At the outer end of a rotary table's worm, a cap must hold the thrust bearings and shut out coolant. Its screws also lock the sleeve round the worm after backlash is set.

Datum: worm axis; x is negative outward, mm. The outer ring of the last bearing, 40 across with a 32.5 bore, ends at x −68. It sits in a sleeve with a 40 bore that ends at x −81 in a 74 flange. A nut 28 across reaches x −78 and the shaft x −79; both turn. Six M4 threads, 9 deep from x −74.5, lie in the housing on a 63 circle whose centre is 2 behind the worm, evenly spaced, two of them level with the worm. Slots in the sleeve's flange let screws through. Setting the sleeve moves bearing and bore 0.2 up or down; the housing's threads stay.

Outward thrust is 800 N, from the table's 36 N m at the worm wheel's 45 mm pitch radius. 1,200 a year.

Clamping force has to go through the bearing, not straight into the sleeve. The spigot therefore reaches the outer ring while the rim stays 0.5 mm off the flange. Its end is a ring from 35 to 40 mm, clear of the turning inner ring.

I turn the cap from C45 and blacken it. The 74 mm rim is centred on the screw circle. Jaws bored 2 mm off centre then hold it for the 39.96 mm spigot, which has a groove for a 2 mm O-ring. A 31 mm cavity clears the nut by 1.5 mm all round and the shaft's end by 3 mm.

The six holes are 4.8 mm wide: 0.4 mm of play round each M4 screw covers the 0.2 mm shift. Thrust adds 800/6 = 133 N to each. Heads sit in 5 mm counterbores in the 10.5 mm rim.

The part in build123d (millimetres):

```python
"""Worm cap. z is the brief's x, but the origin is the screw circle's centre: the worm's axis lies at y = 2."""

from math import cos, dist, radians, sin
from typing import NamedTuple
from build123d import *

Z = Vector(0, 0, 1)
CLEAR = {3: 3.4, 4: 4.5, 5: 5.5, 6: 6.6}
COUNTERBORE = {4: 8, 5: 9.5, 6: 11}
FIT = 0.04
NIP = 0.5  # gap behind a piece that clamps a bearing, so that its screws bear on the bearing alone
POINT = 0.3  # height of a drill's point, in diameters


class Holes(NamedTuple):
    """Like holes: their mouths, the way in, diameter and depth; pitch if tapped, sink if counterbored."""
    at: list
    way: Vector
    d: float
    depth: float
    pitch: float = 0
    sink: tuple = ()
    reamed: bool = False


def clear(at, way, m, depth, sunk=0):
    return Holes(at, way, CLEAR[m], depth, sink=(COUNTERBORE[m], sunk) if sunk else ())


def circle(d, angles, z=0):
    return [Vector(d / 2 * cos(radians(a)), d / 2 * sin(radians(a)), z) for a in angles]


def spaced(n, first=0):
    return [first + 360 * k / n for k in range(n)]


THRUST_BEARING = (17, 40, 12)
THRUST_X = -44
NUT_X = THRUST_X - 2 * THRUST_BEARING[2]
SLEEVE_BORE = 35
ECCENTRIC = 2
CAP_D = 74
CAP_X = -81
CAP_END = -92
CAP_CIRCLE = 63
CAP_ANGLES = spaced(6, 30)
CAP_HOLES = clear(circle(CAP_CIRCLE, CAP_ANGLES, CAP_END), Z, 4, CAP_X - CAP_END, 5)._replace(d=4.8)  # wide: the cap follows the worm
CAP_RIM = [(CAP_D, CAP_END, 0.8), (CAP_D, CAP_X - NIP)]
CAP_SPIGOT = [(THRUST_BEARING[1] - FIT, CAP_X - NIP), (THRUST_BEARING[1] - FIT, NUT_X, 0.3)]
CAP_ROOM = [(31, CAP_X - 1), (31, NUT_X - 2), (SLEEVE_BORE, NUT_X - 2), (SLEEVE_BORE, NUT_X)]


class Groove(NamedTuple):
    """A ring groove: its floor's diameter, where it starts, its width, and the diameter that it is cut into."""
    floor: float
    z: float
    w: float
    mouth: float


CAP_GROOVE = Groove(THRUST_BEARING[1] - 3, CAP_X + 3, 2.65, THRUST_BEARING[1])


def chamfered(line, outside=True):
    """The points of a turned outline with its chamfers worked in."""
    way = -1 if outside else 1
    ends = [(line[0][0] + 10 * way, line[0][1]), *line, (line[-1][0] + 10 * way, line[-1][1])]
    points = []
    for before, (d, z, *c), after in zip(ends, line, ends[2:]):
        for to_d, to_z, *_ in (before, after) if c else ():
            share = c[0] / dist((d / 2, z), (to_d / 2, to_z))
            points.append((d + (to_d - d) * share, z + (to_z - z) * share))
        if not c:
            points.append((d, z))
    return points


def turned(outside, bore=(), grooves=()):
    inside = chamfered(bore, False) if bore else [(0, outside[0][1]), (0, outside[-1][1])]
    with BuildPart() as piece:
        with BuildSketch(Plane.XZ):
            Polygon(*[(d / 2, z) for d, z in inside[::-1] + chamfered(outside)], align=None)
            for groove in grooves:
                with Locations((groove.mouth / 2, groove.z + groove.w / 2)):
                    Rectangle(abs(groove.mouth - groove.floor), groove.w, mode=Mode.SUBTRACT)
        revolve(axis=Axis.Z)
    return piece.part


def drilled(holes):
    """Diameter and depth of the drill; under a thread it leaves two pitches for the tap's lead."""
    return round((holes.d - holes.pitch) * 20) / 20, holes.depth + 2 * holes.pitch


def drill(*groups):
    """Cuts holes in the piece being built."""
    for holes in groups:
        d, depth = drilled(holes)
        steps = sorted({(d, depth), (holes.d, holes.depth), holes.sink or (d, depth)}, reverse=True)
        line, z = [], 0
        for step_d, step_z in steps:
            if step_z > z:
                line += [(step_d, z), (step_d, step_z)]
                z = step_z
        tool = turned(line + [(0.02, z + POINT * d)] * bool(holes.depth))
        with Locations(*[Plane(p, z_dir=holes.way) for p in holes.at]):
            add(tool, mode=Mode.SUBTRACT)


with BuildPart() as cap:
    add(turned(CAP_RIM))
    with Locations((0, ECCENTRIC)):
        add(turned(CAP_SPIGOT, grooves=[CAP_GROOVE]))
        add(turned(CAP_ROOM), mode=Mode.SUBTRACT)
    drill(CAP_HOLES)

result = cap.part
```
